The rear ball bearing of a small motor fixes the shaft lengthwise, and something has to keep it in its seat.
- Bearing: 8 × 19 × 6 mm. Its outer ring can be pressed between Ø16 and Ø19; the inner ring, Ø11.5, turns.
- It stands 0.08 to 0.2 mm proud of the housing's rear face, and its other side rests on solid iron.
- The housing has three M2 threads, 11.8 mm from the axis, at 60, 180 and 300°.
- Load: 75 N rearward. An encoder close behind can't tolerate lengthwise play.
- Room behind the bearing: a disc of Ø26 turns 5.8 mm away, a hub of Ø9 passes through the middle and carries a magnet of Ø13.5, 3.3 mm away, and a ring of Ø30.8 surrounds everything. Five bosses inside that ring, at 0, 30, 120, 210 and 240°, reach in to Ø27.2 and are up to 4.2 mm wide. M2 screw heads are 2 mm high.
- 20,000 a year.

A flat plate does this. The bearing stands proud, so the plate meets its outer ring before the housing, and the screws pull the lobes down across the small gap that remains. Mild steel DC01 follows that bend without cracking, and takes any permanent set.

The ring is Ø20.8 outside and Ø16 inside, so it covers the bearing's outer ring and stays 2.25 mm clear of the inner one. Three round lobes of 2.4 mm radius reach the screws. They end 14.2 mm from the axis, inside the surrounding ring's 15.4 mm. The ring's bosses come in further, to 13.6 mm, but the lobes stand between them with over 3 mm to spare. Small fillets of 1 mm join them to the ring.

At 1.2 mm thick, with 2 mm screw heads, the stack is 3.2 mm high and leaves 2.6 mm to the turning disc. The magnet begins only 0.1 mm beyond the heads, but it turns inside them: it reaches 6.75 mm from the axis, and the Ø3.8 heads come no nearer than 9.9 mm. The outline is a single blanking job in a progressive tool, followed by tumbling and zinc plating.

The model, in build123d:

```python
"""Bearing retainer."""

import math
from build123d import *

RETAINER_R, RETAINER_T, RETAINER_ID, RETAINER_OD, RETAINER_LOBE = 11.8, 1.2, 16, 20.8, 2.4
CUT = Mode.SUBTRACT

with BuildPart() as part:
    with BuildSketch() as sketch:
        Circle(RETAINER_OD / 2)
        with PolarLocations(RETAINER_R - 1.5, 3, 60):
            SlotCenterToCenter(3, 2 * RETAINER_LOBE)
        fillet(sketch.vertices().filter_by(lambda v: abs(math.hypot(v.X, v.Y) - RETAINER_OD / 2) < 0.01 and abs(v.Y) > 1), 1)
        Circle(RETAINER_ID / 2, mode=CUT)
        with PolarLocations(RETAINER_R, 3, 60):
            Circle(2.2 / 2, mode=CUT)
    extrude(amount=RETAINER_T)

result = part.part
```
